A rotary table's reducer and motor hang in a steel pillar. One piece must carry both in line, and close the grease room between them.

Heights are from the top of a ring welded into the pillar:

- Ring: bore 241, six M8 threads on a 268 circle. The pillar's bore is 314.
- Reducer, from above: flange 230 across, bearing at 15, with twelve M8 on a 212 circle. Its body, 180 across with an O-ring, reaches down to −20. Its input gear ends at −40 and takes up to 84 of shaft.
- Motor, from below: flange 155 square, 130 pilot, four M10 on a 165 circle, shaft 85 long and 20 thick, O-ring round the pilot.
- The table's hub, 294 across, turns above the ring; its edge is at 26.
- Grease goes in and out from below, beside the motor's flange, through ports with M10×1 taper plugs, which have no collar.
- Torque: 1.2 kN m in work, 3.1 at peak.
- The drive is lifted in and out from above.
- 100 a year.

Reducer and motor must share one axis, so both seats are turned in one piece of 6061 thick tube. It is anodised.

A rim 288 across and 15 thick rests on the ring. Below it the body is 240 across, so the whole drive drops through the 241 bore. The reducer sits in a 180 bore, whose floor lies at −22, 2 below its body. The motor's face is at −48: its shaft then enters the input gear by 77, and 8 remains between gear and motor face.

That leaves a floor 26 thick. M10 threads 16 deep end inside it, so grease can't leak past the screws. A recess 1.6 deep round the 130 bore squeezes the motor's O-ring. Two ports through the floor serve the grease.

Six M8 screws of class 10.9 would hold about 6 · 25 · 0.1 · 0.134 = 2.0 kN m by friction. That covers work, but falls 1.1 short of the 3.1 peak. So the rim takes twelve on the same circle, which hold 4.0. The ring's designer is asked for six more M8 threads, midway between the six it has.

Under each head lies a hardened washer, 16 across and 1.6 thick. A bare head would press the aluminium with over 350 MPa, past its yield of about 275; the washer brings that to 180. The heads then end at 24.6, which leaves 1.4 under the hub.

The part in build123d (millimetres):

```python
"""Drive flange. The top of the pillar's ring is z = 320."""

import math
from collections import namedtuple
from build123d import *

PZ = (0, 0, 1)
NZ = (0, 0, -1)
PITCH = {3: 0.5, 4: 0.7, 5: 0.8, 6: 1, 8: 1.25, 10: 1.5, 12: 1.75, 16: 2, 20: 2.5, 24: 3}
CLEAR = {3: 3.4, 4: 4.5, 5: 5.5, 6: 6.6, 8: 9, 10: 11, 12: 13.5, 16: 17.5, 20: 22, 24: 26}
Holes = namedtuple("Holes", "at out d depth kind pitch", defaults=(0,))  # mouths, and the way they look


def turned(r, angle, centre=(0, 0)):
    return centre[0] + r * math.cos(math.radians(angle)), centre[1] + r * math.sin(math.radians(angle))


def circle_of(count, d, first=0, centre=(0, 0)):
    return tuple(turned(d / 2, first + k * 360 / count, centre) for k in range(count))


def at_z(z, *points):
    return [(x, y, z) for x, y in points or [(0, 0)]]


def plain(at, out, d, depth):
    return Holes(at, out, d, depth, "through")


def tapped(at, out, m, depth, kind="blind tap", pitch=0):
    return Holes(at, out, m, depth, kind, pitch or PITCH[m])


def plug_ports(at, out, depth):
    return tapped(at, out, 10, depth, "tap", 1)  # for a taper plug DIN 906 M10x1


Motor = namedtuple("Motor", "square flange pilot pcd m length shaft reach key kw stall peak kg")
WRIST_MOTOR = Motor(155, 12, 130, 165, 10, 200, 20, 85, 6, 2.8, 12, 37, 12)
GLAND_DEPTH = 1.6
GLAND_W = 2.6
Reducer = namedtuple("Reducer", "od body hub length front flange pcd count m out out_m input feed ratio rated peak kg")
TABLE_GEAR = Reducer(230, 180, 150, 80, 20, 25, 212, 12, 8, circle_of(12, 116), 12, 32, 100, 161, 1225, 3060, 15)


def case_circle(gear, centre=(0, 0)):
    return circle_of(gear.count, gear.pcd, 180 / gear.count, centre)


def motor_circle(motor, centre=(0, 0)):
    return circle_of(4, motor.pcd, 45, centre)


RING_Z, RING_T, DRIVE_SEAT, DRIVE_MOTOR_Z, DRIVE_FLOOR, DRIVE_D = 305, 15, 335, 272, 298, 240
DRIVE_SCREWS = circle_of(12, 268)  # M8 10.9, each on a hardened washer 16 x 1.6; the ring needs twelve threads to match
DRIVE_HOLES = plain(at_z(DRIVE_SEAT, *DRIVE_SCREWS), PZ, CLEAR[8], DRIVE_SEAT - RING_Z - RING_T)
DRIVE_TAPS = tapped(at_z(DRIVE_SEAT, *case_circle(TABLE_GEAR)), PZ, 8, 18)
DRIVE_MOTOR_TAPS = tapped(at_z(DRIVE_MOTOR_Z, *motor_circle(WRIST_MOTOR)), NZ, 10, 16)
DRIVE_PORTS = plug_ports(at_z(DRIVE_MOTOR_Z, *circle_of(2, 168)), NZ, DRIVE_FLOOR - DRIVE_MOTOR_Z)  # grease in and out


def figure(corners, plane=Plane.XY):
    """A sketch through corners (x, y) or (x, y, radius)."""
    points = [c[:2] for c in corners]
    if sum(a[0] * b[1] - a[1] * b[0] for a, b in zip(points, points[1:] + points[:1])) < 0:
        points.reverse()
    with BuildSketch() as sketch:
        Polygon(*points, align=None)
        for corner in corners:
            if len(corner) > 2:
                fillet(sketch.vertices().sort_by_distance((*corner[:2], 0))[0], corner[2])
    return plane * sketch.sketch


def spun(corners, at=(0, 0, 0), way=PZ):
    """A round body from its half section (r, z) or (r, z, radius)."""
    return Plane(at, z_dir=way) * Solid.revolve(figure(corners, Plane.XZ).face(), 360, Axis.Z)


def stepped(*corners):
    """A half section (r, z) from corners (diameter, z) or (diameter, z, chamfer)."""
    points, out = [Vector(c[0] / 2, c[1]) for c in corners], []
    for k, (corner, p) in enumerate(zip(corners, points)):
        out += [p + (q - p).normalized() * corner[2] for q in (points[k - 1], points[(k + 1) % len(points)])] if len(corner) > 2 else [p]
    return [(p.X, p.Y) for p in out]


def drill_size(holes):
    """Diameter and full depth of the drill that starts these holes."""
    if holes.pitch:
        return round(holes.d - holes.pitch + 0.01, 1), holes.depth + 3 * holes.pitch * (holes.kind == "blind tap")
    if "ream" in holes.kind:
        return round(holes.d - 0.17, 1), holes.depth + 0.5 * (holes.kind == "blind ream")
    return holes.d, holes.depth


def drilled(*patterns):
    """The rooms of holes; blind ones end in the drill's point."""
    rooms = []
    for holes in patterns:
        (core, deep), r = drill_size(holes), holes.d / 2
        mouth = [(0, 1), (2 * r, 1), (2 * r, 0), (r, -r)] if holes.kind == "countersink" else [(0, 1), (r, 1)]
        if "blind" in holes.kind:
            foot = ([(r, -holes.depth), (core / 2, -holes.depth), (core / 2, -deep)] if holes.pitch else [(r, -deep)]) + [(0, -deep - 0.3 * core)]
        else:
            foot = [(r, -deep - 1), (0, -deep - 1)]
        rooms += [spun(mouth + foot, at, holes.out) for at in holes.at]
    return rooms


DRIVE_GLAND = [(WRIST_MOTOR.pilot, DRIVE_MOTOR_Z + GLAND_DEPTH), *((WRIST_MOTOR.pilot + 2 * GLAND_W, DRIVE_MOTOR_Z + z) for z in (GLAND_DEPTH, 0))]
DRIVE_FLANGE = stepped(*DRIVE_GLAND, (DRIVE_D, DRIVE_MOTOR_Z, 1), (DRIVE_D, RING_Z + RING_T), (288, RING_Z + RING_T, 1), (288, DRIVE_SEAT, 1), (TABLE_GEAR.body, DRIVE_SEAT, 1),
                       (TABLE_GEAR.body, DRIVE_FLOOR), (WRIST_MOTOR.pilot, DRIVE_FLOOR))

with BuildPart() as flange:
    revolve(figure(DRIVE_FLANGE, Plane.XZ), Axis.Z)
    add(drilled(DRIVE_HOLES, DRIVE_TAPS, DRIVE_MOTOR_TAPS, DRIVE_PORTS), mode=Mode.SUBTRACT)

result = flange.part
```
